- Carries one motor of a small quadcopter, and is clamped at its root between two flat plates.
- Datum: motor axis, x outward along the arm.
- Motor: up to 20 mm across, four M2 screws on a 12 mm circle at 45° to the arm; its shaft end and clip, 4 mm across, project into the arm.
- Root screws: M3 at x = -63, M2.5 at x = -49.5, both on the centre line.
- The body's two centre lines cross at (-70.9, 1.8), at 55° and 35° to the arm. Neighbouring arms lie beyond them.
- A post's corner stands at y = -5.1 near x = -47. The arm must draw outward past it.
- One spare must fit all four corners; two are mirror images of the others.
- 5 N thrust, plus knocks at the tip. Motor leads are taped along it, so it must not conduct.
- Outdoors, damp. Keep it light.
- 1,200 a year.

Two mirrored pairs of corners and one spare mean a flat part that works either way up. It is routed from 3.5 mm phenolic laminate, with both faces rounded by 1 mm and both ends of the root holes given a lead-in. Rounded edges also suit the taped leads.

Bending peaks at the outer screw: 5 × 49.5 = 248 N·mm. The root is 9.7 mm wide there, less a 2.7 mm hole, which leaves a modulus of about 12.8 mm³ and gives 19 MPa. The shank narrows to 7 mm, where the moment is smaller. A knock of 40 N at the tip, 65.6 mm from that screw, gives 205 MPa, and this laminate breaks at 150 MPa or less; that is its weak point. As drawn, the arm snaps at 29 N or less. Before it is made, the sheet must change to glass-epoxy laminate of the same 3.5 mm, which bears about 340 MPa, does not conduct and adds about 1 g.

The side toward the post stops at 4.7 mm, so the root slides past with 0.4 mm to spare. The root ends in a square corner, 0.05 mm short of each centre line. At the other end the tip reaches 16.1 mm beyond the motor axis, 6 mm past the largest motor, and takes a knock before the motor does. It does not guard the 3-inch propeller, which reaches 38 mm. Two small windows save mass.

The model, in FreeCAD:

```python
"""Arm. Alike on both faces, so that one piece fits all four corners. The origin is on the motor axis."""

import math
import FreeCAD as App
import Part
from FreeCAD import Vector

ARM_T = 3.5
ARM_ROUND = 1
LEAD_IN = 0.3
M2_CLEAR = 2.2
M2_5_CLEAR = 2.7
M3_CLEAR = 3.2
INNER_SCREW = (6, 5.4)
ARM_ANGLE = 55
SCREW_SPAN = 13.5
MOTOR_AT = 63
ARM_COS, ARM_SIN = math.cos(math.radians(ARM_ANGLE)), math.sin(math.radians(ARM_ANGLE))
OUTER_SCREW = (INNER_SCREW[0] + SCREW_SPAN * ARM_COS, INNER_SCREW[1] + SCREW_SPAN * ARM_SIN)
ROOT_PLAY = 0.05  # from a root's butt face to the centre line
ROOT_FACES = (7.9, 4)  # how far the butt faces reach along the body's centre lines, the one at 55° to the arm first
ROOT_CORNER_R = 1.5
MOTOR_PCD = 12
MOTOR_BORE = 4.4
ARM_HALF = [
    (16.7, 0, 1.5), (11.3, 5.7, 12), (5, 7.7, 4), (0.3, 5.9, 5), (-5.2, 7.8, 1.5),
    (-13.8, 3.4, 14), (-33, 3.5, 150),
]
ROOT_WAIST_SIDE = [(-51.5, 5.3, 5), (-56, 3.7, 6)]
ROOT_BAY_SIDE = [(-51.5, 4.7, 20)]  # draws out past a standoff's corner
GUARD_WINDOW_HALF = [(7.6, 0, 1.3), (10.3, 2.9, 1.3), (13.6, 0, 1.3)]
NECK_WINDOW_HALF = [(-13.2, 0, 0.8), (-7.7, 2.3, 0.8)]


def across(points):
    """The same points on the other side of the X axis."""
    return [(x, -y, *rest) for x, y, *rest in points]


def behind(points):
    """The same points on the other side of the Y axis."""
    return [(-x, y, *rest) for x, y, *rest in points]


def whole(half):
    """A closed run of corners from its half."""
    return half + [c for c in reversed(across(half)) if c[1]]


def pair(*points):
    return [p for x, y in points for p in ((x, y), (x, -y))]


def four(point):
    return pair(point, *behind([point]))


def profile(corners):
    """A face through corners, each rounded by its own radius."""
    points = [Vector(x, y, 0) for x, y, _ in corners]
    arcs = []
    for i, (_, _, radius) in enumerate(corners):
        corner = points[i]
        to_last = (points[i - 1] - corner).normalize()
        to_next = (points[(i + 1) % len(points)] - corner).normalize()
        inward = (to_last + to_next).normalize()
        half_angle = to_last.getAngle(to_next) / 2
        reach = radius / math.tan(half_angle)
        arcs.append((
            corner + to_last * reach,
            corner + inward * (radius / math.sin(half_angle) - radius),
            corner + to_next * reach,
        ))
    edges = []
    for arc, following in zip(arcs, arcs[1:] + arcs[:1]):
        edges.append(Part.Arc(*arc).toShape())
        edges.append(Part.LineSegment(arc[2], following[0]).toShape())
    return Part.Face(Part.Wire(edges))


def rims(part):
    """The outer edges of a flat piece's two faces."""
    return [e for e in part.Edges if abs(e.CenterOfMass.z - ARM_T / 2) > ARM_T / 4]


def seat(d):
    """A through hole with a 45° lead-in at both faces, as a solid to cut away."""
    r = d / 2
    half = Part.makePolygon([
        Vector(0, 0, 0), Vector(r + LEAD_IN, 0, 0), Vector(r, 0, LEAD_IN),
        Vector(r, 0, ARM_T - LEAD_IN), Vector(r + LEAD_IN, 0, ARM_T), Vector(0, 0, ARM_T),
        Vector(0, 0, 0),
    ])
    return Part.Face(half).revolve(Vector(0, 0, 0), Vector(0, 0, 1), 360)


def on_arm(x, y):
    """A point measured along the body's centre lines from their crossing, in the arm's own coordinates."""
    dx, dy = x - INNER_SCREW[0], y - INNER_SCREW[1]
    return dx * ARM_COS + dy * ARM_SIN - MOTOR_AT, dy * ARM_COS - dx * ARM_SIN


ARM_ROOT = [(*on_arm(x, y), ROOT_CORNER_R) for x, y in ((ROOT_PLAY, ROOT_FACES[1]), (ROOT_PLAY, ROOT_PLAY), (ROOT_FACES[0], ROOT_PLAY))]
ARM_OUTLINE = [*ARM_HALF, *ROOT_WAIST_SIDE, *ARM_ROOT, *across(ROOT_BAY_SIDE + ARM_HALF[:0:-1])]
ARM_WINDOWS = [whole(GUARD_WINDOW_HALF), whole(NECK_WINDOW_HALF)]
ARM_SEATS = [(M3_CLEAR, [on_arm(*INNER_SCREW)]), (M2_5_CLEAR, [on_arm(*OUTER_SCREW)])]
ARM_HOLES = [
    (M2_CLEAR, four((MOTOR_PCD / 2 / math.sqrt(2),) * 2)),
    (MOTOR_BORE, [(0, 0)]),
]

arm = profile(ARM_OUTLINE).extrude(Vector(0, 0, ARM_T))
arm = arm.makeFillet(ARM_ROUND, rims(arm))
for window in ARM_WINDOWS:
    arm = arm.cut(profile(window).extrude(Vector(0, 0, ARM_T)))
for d, places in ARM_HOLES:
    for x, y in places:
        arm = arm.cut(Part.makeCylinder(d / 2, ARM_T, Vector(x, y, 0)))
for d, places in ARM_SEATS:
    for x, y in places:
        arm = arm.cut(seat(d).translated(Vector(x, y, 0)))

result = arm
Part.show(result)
```
